Both ends of an air valve's upright bore need a closure that also holds the ceramic sleeve in place and stops the spool. The housing is PP. From its end face there is a sink 31.3 mm wide and 2 mm deep, then an M27 x 1.5 thread to 9 mm, where a ring room for the pilot air opens, 31 mm wide and reaching down to 13 mm. The sleeve's end lies 10 mm down, 21.9 mm across with a 13 mm mouth. The spool strikes through that mouth with a flat end 10 mm wide, about 230 times a minute for both ends together, and rests there with up to 79 N. Air at up to 7 bar pushes outward with about 400 N; a slight leak does no harm, since this room is bled anyway. It must lie flush and open with a pin spanner. Acid fumes surround it, metal is excluded, and 600 are used a year.

PP suits the fumes and expands with the PP housing, so the thread keeps its fit. The part is turned, then drilled.

Its head, 31 mm wide and 2 mm thick, seats in the sink. That stops the inner face exactly 10 mm down, at the sleeve's end, so the spool's travel does not depend on how hard someone tightens. Because a slight leak is allowed here, there is no groove or ring.

The inner face is plain and solid. The resting spool presses on about 75 mm², which is 79/75 = 1.1 MPa, low for PP; the repeated blows remain to be tested. Four 3 mm spanner holes on a 20 mm circle go only 5 mm deep and leave about 4 mm of material under their points. A relief behind the thread lets the head seat fully.

The model, in build123d:

```python
"""End plug. z runs outward from its inner face; the housing's end face is at z = 10."""

from math import radians, tan
from build123d import *

END_THREAD = (27, 1.5)
PIN_D = 3
END_PINS = 20
END_PIN_DEPTH = 5
END_HEAD_D = 31
END_HEAD_H, END_PLUG_H = 2, 10
Z = Vector(0, 0, 1)


def turned(*points, mode=Mode.ADD):
    """Revolves an outline of (diameter, z) corners about z."""
    with BuildSketch(Plane.XZ) as outline:
        Polygon(*[(d / 2, z) for d, z in points], align=None)
    revolve(outline.sketch, Axis.Z, mode=mode)


def hole(at, way, d, depth, point=True):
    """A hole from its mouth inward, with a drill's point or a flat floor."""
    tip = d / 2 / tan(radians(59)) if point else 0
    plane = Plane(at, z_dir=way)
    with BuildSketch(Plane(at, x_dir=plane.x_dir, z_dir=-plane.y_dir)) as half:
        Polygon((0, 0), (d / 2, 0), (d / 2, depth), (0, depth + tip), align=None)
    revolve(half.sketch, Axis(at, way), mode=Mode.SUBTRACT)


def root(thread):
    """The diameter of an outside thread's relief."""
    return round(thread[0] - 1.5 * thread[1], 1)


def male(thread, tip, shoulder):
    """Corners of an outside thread, from its chamfered tip to the relief at its shoulder."""
    d, pitch = thread
    way = 1 if shoulder > tip else -1
    relief = shoulder - way * max(2, 1.5 * pitch)
    return [(root(thread), tip), (d, tip + way * (d - root(thread)) / 2), (d, relief), (root(thread), relief), (root(thread), shoulder)]


def on_circle(d, count, z):
    return [(p.position.X, p.position.Y, z) for p in PolarLocations(d / 2, count)]


neck = END_PLUG_H - END_HEAD_H
with BuildPart() as plug:
    turned((0, 0), *male(END_THREAD, 0, neck), (END_HEAD_D, neck), (END_HEAD_D, END_PLUG_H), (0, END_PLUG_H))
    for at in on_circle(END_PINS, 4, END_PLUG_H):
        hole(at, -Z, PIN_D, END_PIN_DEPTH)

result = plug.part
```
